This part shuts the rear end of a round can that holds a small gear motor under water, and carries the motor's electric connector. Distances are from the can's end face.

What it meets:
- the can: 50 outside, bore 38, three M3 threads on a 44 circle;
- the motor's terminals, which end 19.5 inside; their two wires need about 10 of free length to turn in;
- a bulkhead connector with an M12 × 1.5 thread, 10 long, and a 17 mm collar that seals on a flat face with its own O-ring. It sits on the can's axis.

The can is full of oil at up to 0.5 bar above the surrounding sea, at any depth to 1500 m. The plug must come off for motor changes without disturbing the motor. We need 20 a year.

Oil inside balances the sea, so the plug has to seal and locate, not resist depth. At 0.5 bar over a 38 mm bore the push is only 57 N, and three M3 screws are plenty.

I turn it from 6061-T6 bar and anodise it. The flange is 50 across, flush with the can, and 8 thick. The spigot is 37.94 across and 8 long, which leaves 11.5 mm before the terminals for the wires. In it a groove of 34 root diameter holds a 34 × 2.5 O-ring; the 2 mm left to the bore squeezes it by a fifth. Sealing on the bore means that the joint does not depend on how hard the small screws are tightened.

The connector's M12 × 1.5 thread runs right through the middle, 16 mm in all, so its wires pass straight to the motor. The flat outer face is the seat for its O-ring. Three 3.4 holes on the 44 circle keep the screw heads clear of the 17 mm collar.

The model, in build123d:

```python
"""Can plug. The can's end face lies at z = -178, and z runs into the can."""

import math
from build123d import *

CLEAR = {3: 3.4, 4: 4.5, 5: 5.5, 6: 6.6, 8: 9.0, 12: 13.5}
PORT = 12
CAP_SCREW_ANGLES = (0, 120, 240)
SPIGOT_PLAY = 0.06
CAN_END = -178
CAN_D = 50
CAN_BORE = 38
CAN_PCD = 44
CAN_PLUG = [(8, CAN_END + 8), (8, CAN_END - 8), (CAN_D, CAN_END - 8, -0.5), (CAN_D, CAN_END), (CAN_BORE - SPIGOT_PLAY, CAN_END), (CAN_BORE - SPIGOT_PLAY, CAN_END + 8, -0.5)]
CAN_PLUG_GROOVE = (34, CAN_END + 2.2, 3.3)  # O-ring 34 x 2.5
HIGH = (Align.CENTER, Align.CENTER, Align.MAX)


def ring(diameter, angles, z=0):
    return [(diameter / 2 * math.cos(math.radians(a)), diameter / 2 * math.sin(math.radians(a)), z) for a in angles]


def outline(corners, inset=0):
    """A flat face from its corners."""
    with BuildSketch(mode=Mode.PRIVATE) as sketch:
        Polygon(*[c[:2] for c in corners], align=None)
        for x, y, size in (c for c in corners if len(c) > 2):
            (fillet if size > 0 else chamfer)(sketch.vertices().sort_by_distance((x, y, 0))[0], abs(size))
    face = Face(sketch.face().outer_wire().offset_2d(-inset)) if inset else sketch.face()
    return face if face.normal_at().Z > 0 else -face


def half_section(profile):
    return Plane.XZ * outline([(c[0] / 2, *c[1:]) for c in profile])


def groove(root, start, width):
    """The half section of an O-ring's groove in a spigot."""
    return half_section([(root, start), (root + 8, start), (root + 8, start + width), (root, start + width)])


def drill(diameter, depth):
    Cylinder(diameter / 2, depth, align=HIGH, mode=Mode.SUBTRACT)


def turned(profile, *grooves):
    with BuildPart() as piece:
        revolve(half_section(profile))
        for sizes in grooves:
            revolve(groove(*sizes), mode=Mode.SUBTRACT)
    return piece.part


with BuildPart() as plug:
    add(turned(CAN_PLUG, CAN_PLUG_GROOVE))
    with Locations((0, 0, CAN_END + 8)):
        drill(PORT, 16)  # M12 x 1.5
    with Locations(*ring(CAN_PCD, CAP_SCREW_ANGLES, CAN_END)):
        drill(CLEAR[3], 8)

result = plug.part
```
